A milling machine carries its cutting head on an arm that rises behind the table. This part is the arm's upright.

Datum: the point where its axis meets the axis of the horizontal member below.
- The lower member runs forward from the datum, at 90 degrees to the upright.
- The next member starts 312 mm above the datum and leans forward at 45 degrees.
- Both neighbours will be cut from the section chosen here, and all are joined permanently.
- The cutter is 915 mm in front of the axis and takes 100 N sideways.
- About 170 N of head and slide hangs some 870 mm in front.
- Twist of this part may move the cutter by at most 0.25 mm.
- Indoor workshop, putty dust; 20 a year.

Twist decides the section, not strength. The side load gives 100 x 915 = 91.5 N m about the axis, and a closed tube resists that best for its weight.

Square tube of 80 x 80 x 4 mm has a torsion constant of about 76³ x 4 = 1.76 million mm⁴. Over 312 mm it twists by 0.0002 rad, which is 0.19 mm at the cutter. A 60 x 60 x 3 tube would give about 0.6 mm and fail. The hanging weight bends the tube with 148 N m, only about 5 MPa.

S235 tube is stocked, cheap and easy to weld. A saw makes the whole part. The lower end is mitred at 45 degrees for the square corner, and the upper end at 22.5 degrees, half of the next member's lean. Both joints then meet on matching outlines, wall to wall. There are no holes.

The part in OpenSCAD (millimetres):

```openscad
// Column.

$fn = 96;

TABLE_TOP = 870;
TABLE_T = 12;
RAIL_H = 60;
FRAME_TOP = TABLE_TOP - TABLE_T;
FRAME_BOTTOM = FRAME_TOP - RAIL_H;
ARM = 80;
ARM_WALL = 4;
CORNER_MITRE = 45;
KNEE_MITRE = 22.5;
BEAM_Z = 1172;
KNEE = 102;
LOWER_Z = FRAME_BOTTOM - ARM / 2;
COLUMN_L = BEAM_Z - KNEE - LOWER_Z;
w = ARM;
h = ARM;
wall = ARM_WALL;
length = COLUMN_L;
start = CORNER_MITRE;
end = -KNEE_MITRE;

module rounded_rectangle(x, y, r) {
    offset(r = r)
        square([x - 2 * r, y - 2 * r], center = true);
}

module tube() {
    translate([0, 0, -w])
        linear_extrude(height = length + 2 * w)
            difference() {
                rounded_rectangle(w, h, 2 * wall);
                rounded_rectangle(w - 2 * wall, h - 2 * wall, wall);
            }
}

// Side view of the column between its two mitre planes
module mitred_envelope() {
    rotate([90, 0, 0])
        linear_extrude(height = 2 * h, center = true)
            polygon([
                [-w, -w * tan(start)],
                [w, w * tan(start)],
                [w, length + w * tan(end)],
                [-w, length - w * tan(end)]
            ]);
}

intersection() {
    tube();
    mitred_envelope();
}
```
